- Lower half of the hub that holds two propeller blades on a motor. A flat plate, 184 × 50 × 6 mm, closes it from above.
- Datum: the rotor's axis; x along the blades.
- Motor: a flat face, 78 mm in diameter, with a 20 mm centring spigot 5 mm high and four M8 threads at (±26, ±15).
- Blade roots: 14 mm thick and 44 mm wide, from x = 36 to 92 on each side. Each has two bushed 10 mm holes, at x = 50 and 80.
- Each blade weighs 0.42 kg, with its centre of mass near 0.3 m. Top speed is 3,200 rpm.
- Each blade lifts up to 605 N, acting near 0.55 m.
- The blades must stay in line; any angle between them shakes the aircraft.
- Yearly need: 192.

Centrifugal force and lift both load the screws. Each blade pulls outward with 0.42 × 0.3 × 335² = 14 kN, half of it on the yoke and half on the top plate. Lift bends the blade upward with 605 × (0.55 − 0.035) = 312 N m just inside its root; with the two plates' middles 20 mm apart, that adds 15.6 kN on the yoke. Two 10 mm screws bring these 22.6 kN into it. Their 25 mm shoulders reach through 5 of its 6 mm, which gives 226 MPa of bearing pressure with friction left out. That is under half the yield strength of 7075-T6.

I mill the yoke from 7075 flat bar. The base matches the top plate at 184 × 50 × 6 mm. Two pads rise 14 mm from it, exactly a blade root's thickness, so the M8 motor screws clamp metal to metal and do not squeeze the blades. The pads end at x = 34, which leaves 2 mm before each root.

Base and top plate work as two flanges, 20 mm apart. The weakest section is at the pilot hole, where bending and centrifugal force together give about 130 MPa.

The pilot hole and all four blade holes are reamed in one set-up. That keeps both blades on one line through the rotor's axis. A 1 mm chamfer leads the yoke on to the spigot.

CAD program (build123d, mm):

```python
"""Propeller yoke."""

import math
from build123d import *

Z = Vector(0, 0, 1)
SIDES = (1, -1)
DOWN = (Align.CENTER, Align.CENTER, Align.MAX)


def spot(point, way=Z):
    """The place of a hole's mouth or a screw's head; its z points out of the work."""
    return Plane(point, z_dir=way).location


CLEAR = {3: 3.4, 4: 4.5, 5: 5.5, 6: 6.6, 8: 9, 10: 11}
PROP_PILOT = 20
PROP_SCREWS = [(x * 26, y * 15) for x in SIDES for y in SIDES]
YOKE_L = 184
YOKE_W = 50
YOKE_T = 6
ROOT_T = 14
BLADE_BOLTS, BLADE_FIT = (50, 80), 10  # H7, for ISO 7379 shoulder screws


def outline(corners, plane=Plane.XY):
    """A face through corners (u, v) or (u, v, radius) on a plane."""
    runs = []
    for before, corner, after in zip(corners[-1:] + corners[:-1], corners, corners[1:] + corners[:1]):
        here, radius = Vector(*corner[:2]), corner[2] if len(corner) > 2 else 0
        if not radius:
            runs.append([here])
            continue
        back, on = ((Vector(*other[:2]) - here).normalized() for other in (before, after))
        half = math.acos(back.dot(on)) / 2
        reach = radius / math.tan(half)
        runs.append([here + back * reach, here + (back + on).normalized() * (radius / math.sin(half) - radius), here + on * reach])
    edges = []
    for run, following in zip(runs, runs[1:] + runs[:1]):
        if len(run) == 3:
            edges.append(Edge.make_three_point_arc(*run))
        if (following[0] - run[-1]).length > 1e-6:
            edges.append(Edge.make_line(run[-1], following[0]))
    face = Face(Wire(edges))
    return plane * (face if face.normal_at().Z > 0 else -face)


def rectangle(u0, u1, v0, v1, radius=0, plane=Plane.XY):
    return outline([(u0, v0, radius), (u1, v0, radius), (u1, v1, radius), (u0, v1, radius)], plane)


def holes(spots, diameter, depth):
    with Locations(*spots):
        Cylinder(diameter / 2, depth, align=DOWN, mode=Mode.SUBTRACT)


def lead_in(spots, diameter, size=0.5):
    with Locations(*spots):
        Cone(diameter / 2, diameter / 2 + size, size, align=DOWN, mode=Mode.SUBTRACT)


def on_top(points, z):
    return [Pos(x, y, z) for x, y in points]


YOKE_BOLTS = [(s * x, 0) for s in SIDES for x in BLADE_BOLTS]

with BuildPart() as yoke:
    extrude(rectangle(-YOKE_L / 2, YOKE_L / 2, -YOKE_W / 2, YOKE_W / 2, 10), YOKE_T)
    for x, _ in PROP_SCREWS[::2]:
        extrude(rectangle(x - 8, x + 8, 2 - YOKE_W / 2, YOKE_W / 2 - 2, 7), YOKE_T + ROOT_T)
    holes([Pos(0, 0, YOKE_T)], PROP_PILOT, YOKE_T)
    lead_in([spot((0, 0, 0), -Z)], PROP_PILOT, 1)
    holes(on_top(PROP_SCREWS, YOKE_T + ROOT_T), CLEAR[8], YOKE_T + ROOT_T)
    holes(on_top(YOKE_BOLTS, YOKE_T), BLADE_FIT, YOKE_T)

result = yoke.part
```
